- Job: hold the upper, fixed end of a mill's vertical ball screw inside a channel.
- Datum: the channel's floor, below the screw, at the block's lower end. u runs up toward the motor.
- The channel is 34 mm wide, and the motor's plate closes it at u = 42. The screw's axis is 22 mm above the floor.
- Two bearings, 17 mm outside and 12 mm long together, go in from the lower end with a 0.3 mm shim. A retainer takes M3 screws 11.5 mm to each side and 7 mm above and below the axis.
- Above them come an 11 mm lock nut, to u = 17, and a coupling 14 mm across, from u = 19.5 to 39.5. Its clamp screws are tightened from the front.
- Cover strip 34 mm above the floor, with M3 screws at u = 14, ±9 mm and u = 36, ±12 mm.
- M4 screws through the floor at u = 6 and 28, ±11 mm.
- A stalled motor loads the screw with 1,190 N.
- 150 a year.

Bearings, nut and coupling share one axis, so one milled block of 6061 houses them all. It is 33.8 mm wide, which slides into the channel with 0.1 mm on each side.

The bearing seat comes first: 17 mm, bored 12.3 mm deep from the lower end to take the pair and the shim. A 14 mm hole behind it passes the lock nut. The shoulder between seat and window is 2.7 mm thick. A stall shears it over π × 17 × 2.7 = 144 mm², about 8 MPa.

From u = 15 to the motor end a window 16 mm wide is open to the front. It leaves 1 mm round the coupling and lets a key reach its screws.

The stall also tips the block, with 1,190 × 22 = 26 N m. The far pair of foot screws takes about 450 N each. Their threads are 6 mm deep from below and stay clear of the seat.

The model, in FreeCAD:

```python
"""Z bearing block.

From the block's lower end x, which the code also calls u, runs down: it is the brief's u with its sign changed.
z points to the front, and the channel's floor is at z = SEAT, 1 mm over the origin.
"""

import math
import FreeCAD as App
import Part
from FreeCAD import Vector

SEAT = 1
SCREW_8 = dict(bearing=17, width=6)  # ball screw 8 x 2, bearings 706
Z_COUPLING_ROOM = 8
SHIM = 0.3  # chosen from 0.1 to 0.5 at assembly, so that the retainer nips the outer rings
Z_CHANNEL = 34
Z_ENDS = (-42, 236)
Z_AXIS_H = 23
Z_BLOCK_H = 35
Z_COVER_SCREWS = ((-36, 12), (-14, 9))
Z_RETAINER_PITCH = (23, 14)
Z_FOOT_V = 11
Z_FOOT_U = (-6, -28)
PITCH = {3: 0.5, 4: 0.7}
CORE = {3: 2.5, 4: 3.3}
LEAD_IN = 0.5
FACING = {"+z": Vector(0, 0, 1), "-z": Vector(0, 0, -1), "+x": Vector(1, 0, 0)}


def on(face, points):
    """Places on a face that looks the named way: z points out of the metal."""
    return [App.Placement(Vector(*p), App.Rotation(Vector(0, 0, 1), FACING[face])) for p in points]


def both(value):
    return (-value, value)


def grid(across, along, x=0, y=0):
    return [(x + a, y + b) for a in both(across / 2) for b in both(along / 2)]


def at_z(points, z):
    return [(x, y, z) for x, y in points]


def block(x, y, z, radius=0):
    """A box between pairs of limits; radius rounds its upright corners."""
    box = Part.makeBox(x[1] - x[0], y[1] - y[0], z[1] - z[0], Vector(x[0], y[0], z[0]))
    if radius:
        upright = [e for e in box.Edges if e.BoundBox.ZLength > (z[1] - z[0]) / 2]
        box = box.makeFillet(radius, upright)
    return box


def placed(shape, places):
    return [shape.transformed(place.toMatrix()) for place in places]


def drilled(places, d, depth):
    return placed(Part.makeCylinder(d / 2, depth, Vector(0, 0, -depth)), places)


def blind_tapped(places, m, depth):
    """Thread to depth, with the tap drill three pitches deeper."""
    core, floor = CORE[m] / 2, depth + 3 * PITCH[m]
    tip = core * math.tan(math.radians(20))
    thread = Part.makeCylinder(m / 2, depth, Vector(0, 0, -depth))
    drill = Part.makeCylinder(core, floor - depth, Vector(0, 0, -floor))
    point = Part.makeCone(0, core, tip, Vector(0, 0, -floor - tip))
    return placed(thread.multiFuse([drill, point]), places)


def bored(places, d, depth):
    """A seat with a lead-in chamfer."""
    seat = Part.makeCylinder(d / 2, depth - LEAD_IN, Vector(0, 0, -depth))
    chamfer = Part.makeCone(d / 2, d / 2 + LEAD_IN, LEAD_IN, Vector(0, 0, -LEAD_IN))
    return placed(seat.fuse(chamfer), places)


def at_u(points, u):
    return [(u, v, h) for v, h in points]


Z_BLOCK_FEET = [(u, v) for u in Z_FOOT_U for v in both(Z_FOOT_V)]
Z_RETAINER_HOLES = grid(*Z_RETAINER_PITCH, 0, Z_AXIS_H)
Z_COVER_HOLES = [(u, side * v) for u, v in Z_COVER_SCREWS for side in both(1)]


def make_z_bearing_block():
    pair = 2 * SCREW_8["width"]
    axis = on("+x", [(0, 0, Z_AXIS_H)])
    part = block((Z_ENDS[0], 0), both(Z_CHANNEL / 2 - 0.1), (SEAT, Z_BLOCK_H))
    cuts = [block((Z_ENDS[0] - 10, -pair - 3), both(Z_COUPLING_ROOM), (Z_AXIS_H - Z_COUPLING_ROOM, Z_BLOCK_H), 4.5)]
    cuts += bored(axis, SCREW_8["bearing"], pair + SHIM)
    cuts += drilled(axis, 14, pair + 8)
    cuts += blind_tapped(on("+x", at_u(Z_RETAINER_HOLES, 0)), 3, 6)
    cuts += blind_tapped(on("-z", at_z(Z_BLOCK_FEET, SEAT)), 4, 6)
    cuts += blind_tapped(on("+z", at_z(Z_COVER_HOLES, Z_BLOCK_H)), 3, 6)
    for tool in cuts:
        part = part.cut(tool)
    return part.removeSplitter()


result = make_z_bearing_block()
Part.show(result)
```
